Each end of a servo motor's stator stack needs a cover that insulates the teeth and guides the wire as a needle winds the coils. Two per motor make 5,000 a year.

Heights count from the stack's end face, radii from its axis. Twelve teeth start at the 35 mm bore radius, with wider tips that leave 3.4 mm slot mouths for the needle; from 37.8 mm outward they are 11 mm wide with parallel flanks. The slots run from 37.8 to 56 mm. Coils of two 0.9 mm wires in hand occupy 39 to 54 mm; they build up 3 mm at the inner end and 7 mm at the outer. Slot insulation stands 3.5 mm out of the stack and needs backing. A ring-shaped circuit board, 120 mm outside and 74 mm inside, rests 16 mm up. The surrounding housing bore is at least 122 mm, and nothing may enter the stator bore.

The winding is class F, 155 °C, on a 400 V drive.

Heat, insulation and thin detail point to PPS with 40% glass, injection moulded. It parts at the flat face, and the upright walls have about 1° of draft.

Each tooth gets an arm 10.9 mm wide. That is 0.05 mm back from each tooth flank, so the arm backs the slot insulation without pushing it out. The wire turns over two ridges 5 mm high with 1.5 mm radii, which spare its enamel. A 5.6 mm channel between the ridges keeps the sections near 2.5 mm; a solid arm would be twice as thick and could sink.

The coil reaches about 8 mm at its inner end and 12 mm at its outer end. An inner lip 11.5 mm high and an outer wall 16 mm high hold it, both 1.7 mm thick at the top. The outer wall also carries the board. The lip starts at 36 mm radius, 1 mm outside the bore, and the 121 mm rim clears the housing by at least 0.5 mm all round.

The part in FreeCAD (millimetres):

```python
"""End cap. Covers the ends of the teeth, backs the liners, and turns the wire over two rounded ridges between its lips and its wall."""

import FreeCAD as App
import Part
from FreeCAD import Vector
from math import radians, sin, tan

DRAFT = 2
SLOTS = 12
TOOTH_W = 11
HALF_PITCH = 180 / SLOTS
CAP_T, CAP_H, CAP_D, CAP_WALL, CAP_BAR, CAP_EDGE_R = 5, 16, 121, 2, TOOTH_W - 0.1, 1.5
CAP_RING_R, CAP_LIP_R, CAP_LIP_H, CAP_FLOOR, CAP_CHANNEL = 57.5, 36, 11.5, 2.5, 5.6
X, Y, Z = Vector(1, 0, 0), Vector(0, 1, 0), Vector(0, 0, 1)


def lean(height, angle=DRAFT):
    """How far a drafted wall moves over its height."""
    return height * tan(radians(angle))


def figure(points, across):
    """A closed upright figure; a third number rounds that corner."""
    places = [across * p[0] + Z * p[1] for p in points]
    corners = []
    for i, p in enumerate(points):
        corner = places[i]
        if len(p) > 2:
            back = (places[i - 1] - corner).normalize()
            ahead = (places[(i + 1) % len(places)] - corner).normalize()
            half = back.getAngle(ahead) / 2
            reach = p[2] / tan(half)
            middle = (back + ahead).normalize() * (p[2] / sin(half) - p[2])
            corners.append([corner + back * reach, corner + middle, corner + ahead * reach])
        else:
            corners.append([corner])
    edges = []
    for i, corner in enumerate(corners):
        edges.append(Part.LineSegment(corners[i - 1][-1], corner[0]).toShape())
        if len(corner) > 1:
            edges.append(Part.Arc(*corner).toShape())
    return Part.Face(Part.Wire(edges))


def half_section(points):
    """Radius and z, to be revolved about Z, or extruded for the straight lip."""
    return figure(points, X)


def both_sides(points):
    """The right half of a figure, and its mirror image."""
    return [*points, *[(-p[0], *p[1:]) for p in reversed(points)]]


r, draft = CAP_RING_R, lean(CAP_H, 1)
ring = half_section([(r, 0), (CAP_D / 2, 0), (CAP_D / 2 - lean(CAP_FLOOR, 1), CAP_FLOOR), (r + CAP_WALL + draft, CAP_FLOOR, 0.5),
                     (r + CAP_WALL, CAP_H), (r + draft, CAP_H)]).revolve(Vector(0, 0, 0), Z, 360)

lip = half_section([(CAP_LIP_R, 0), (CAP_LIP_R + CAP_WALL + draft, 0), (CAP_LIP_R + CAP_WALL, CAP_LIP_H),
                    (CAP_LIP_R + draft, CAP_LIP_H)])
lip = lip.translated(Y * -CAP_BAR).extrude(Y * (2 * CAP_BAR))
lip = lip.common(figure(both_sides([(CAP_BAR / 2, 0), (CAP_BAR / 2 - draft, CAP_H)]), Y).extrude(X * CAP_D))

ridge = [(CAP_BAR / 2, 0), (CAP_BAR / 2 - lean(CAP_T, 1), CAP_T, CAP_EDGE_R), (CAP_CHANNEL / 2, CAP_T, 0.6),
         (CAP_CHANNEL / 2 - 0.1, CAP_FLOOR, 0.6)]
ridges = figure(both_sides(ridge), Y).translated(X * (CAP_LIP_R + 1)).extrude(X * (r - CAP_LIP_R))
bar = lip.fuse(ridges).removeSplitter()

bars = [bar.rotated(Vector(0, 0, 0), Z, HALF_PITCH + i * 360 / SLOTS) for i in range(SLOTS)]
result = ring.multiFuse(bars).removeSplitter()
Part.show(result)
```
